- Leads vacuum at −80 kPa to a 3 mm pipe that slides up and down in it with a wafer arm.
- Datum: the centre of its foot, z up.
- Foot: stands in a socket 7.5 across and 6.75 deep, sealed by an O-ring 6 × 1 at z 5.2. Vacuum enters from one side at z 2.5. From the opposite side an M2 screw keeps it in; the screw's tip ends 2.4 mm from the axis.
- Sliding pipe: its lower end, tapered to 2.6 mm over the last 0.75 mm, moves between z 3 and 72 in work, and up to z 80.75 when the arm is lifted by hand to its stop. It may stray 1 mm sideways at the top, and the standpipe must follow.
- Top: holds a 1 mm support ring, an O-ring 3 × 1.5 at 20% squeeze in 2 mm of room, and a pressed bush with 2 mm inside and a 1 mm flange outside.
- The arm comes down to z 86.
- 180 a year, clean room.

A length of 304 tube, 7 mm outside and 4 inside, needs only its two ends turned and its bore widened from the foot. A 4 mm bore leaves 0.5 mm round the sliding pipe. That is too little for the 1 mm stray: with the arm down, the pipe's end stands beside the foot, which cannot follow, and beyond a stray of about 0.5 mm it would rub on the bore. So the bore is drilled out to 5 mm from the foot up to z 60. That leaves 1 mm beside the foot, and the foot's O-ring gives the last 0.02 mm. The wall is then 0.5 mm under the foot's groove and 0.25 mm at the foot's tapered edge. Above z 60 the standpipe leans with the pipe, which is at most 0.3 mm off its axis there, so 4 mm is enough. The bore stays at 4 mm under the support ring, as 5 mm would leave that ring a step of only 0.2 mm. The M2 screw's tip, 2.4 mm from the axis, would stand 0.1 mm inside the wider bore. The foot block's designer is therefore asked for a 0.3 mm washer under the screw's head: the tip then ends 2.7 mm from the axis, out of the bore and still 0.8 mm deep in the wall.

It is 84.5 mm long. With the bush's flange it reaches z 85.5, half a millimetre under the lowered arm. In work the pipe's highest end, at z 72, stays well below the seal. With the arm lifted by hand to its stop it reaches z 80.75, 0.25 mm into the seal's room, and its tapered tip still stands in the O-ring.

The top is bored to 3 + 2 × 1.5 × 0.8 = 5.4 mm, which gives the 20% squeeze. Its 5 mm depth takes support ring, seal and bush. The wall there is still 0.8 mm.

The foot has a groove 6 mm across and 1.4 wide for its O-ring, on which the pipe rocks. One 2.4 mm cross hole goes through both walls at z 2.5. One side admits the vacuum; the other takes the screw's tip loosely, without letting it into the bore.

CAD program (CadQuery, mm):

```python
"""Standpipe. Its foot is at z 78 here: take off 78 for the brief's heights."""

from math import cos, radians, sin
import cadquery as cq


def polar(radius, angle, *height):
    return (radius * cos(radians(angle)), radius * sin(radians(angle)), *height)


CLEARANCE = {2: 2.4, 2.5: 2.9, 3: 3.4, 4: 4.5, 5: 5.5, 6: 6.6}
PORT_Z = 80.5
PIPE_D = 3
STANDPIPE_D = 7
STANDPIPE_Z = (78, 162.5)
STANDPIPE_BORE = 4
WIDE_BORE, WIDE_TOP, DRILL_POINT = 5, 138, 0.3  # room for the sliding pipe's stray beside the foot, which cannot follow it
SEAL_ROOM = 1.4
PIPE_CORD, PIPE_SQUEEZE, PIPE_SEAL_ROOM = 1.5, 0.2, 2  # an O-ring 3 x 1.5 in PFPE grease; 12 % is left with the thinnest cord and the pipe off centre
GLAND_D = PIPE_D + 2 * PIPE_CORD * (1 - PIPE_SQUEEZE)
GLAND_LONG = 2
SEAL_SEAT = 1
PIPE_SEAL_Z = STANDPIPE_Z[1] - GLAND_LONG - PIPE_SEAL_ROOM
FOOT_SEAL_D = 6
FOOT_SEAL_Z = 83.2
STANDPIPE_KEEPER = polar(1, -30, 0)
STANDPIPE_SCREW_D = 2  # its tip stands loose in the standpipe's wall, with a 0.3 washer under its head


def turned(profile):
    """Revolves (diameter, z) corners about z."""
    return (
        cq.Workplane("XZ")
        .polyline([(d / 2, z) for d, z in profile])
        .close()
        .revolve(360, (0, 0, 0), (0, 1, 0))
    )


(foot, top), low, high = STANDPIPE_Z, FOOT_SEAL_Z - SEAL_ROOM / 2, FOOT_SEAL_Z + SEAL_ROOM / 2
gland_floor = PIPE_SEAL_Z - SEAL_SEAT

body = turned([
    (WIDE_BORE, foot),
    (STANDPIPE_D - 1.5, foot),
    (STANDPIPE_D, foot + 0.75),
    (STANDPIPE_D, low),
    (FOOT_SEAL_D, low),
    (FOOT_SEAL_D, high),
    (STANDPIPE_D, high),
    (STANDPIPE_D, top - 0.3),
    (STANDPIPE_D - 0.6, top),
    # the pipe's gland, with a lead-in at its mouth
    (GLAND_D + 2 * 0.2, top),
    (GLAND_D, top - 0.2),
    (GLAND_D, gland_floor),
    (STANDPIPE_BORE, gland_floor),
    # the wider bore, with the cone that its drill leaves
    (STANDPIPE_BORE, WIDE_TOP + DRILL_POINT),
    (WIDE_BORE, WIDE_TOP),
])

# one wall takes the screw's tip, the other passes the vacuum
port = (
    cq.Workplane(cq.Plane(origin=(0, 0, PORT_Z), xDir=(0, 0, 1), normal=STANDPIPE_KEEPER))
    .circle(CLEARANCE[STANDPIPE_SCREW_D] / 2)
    .extrude(STANDPIPE_D, both=True)
)

result = body.cut(port)
```
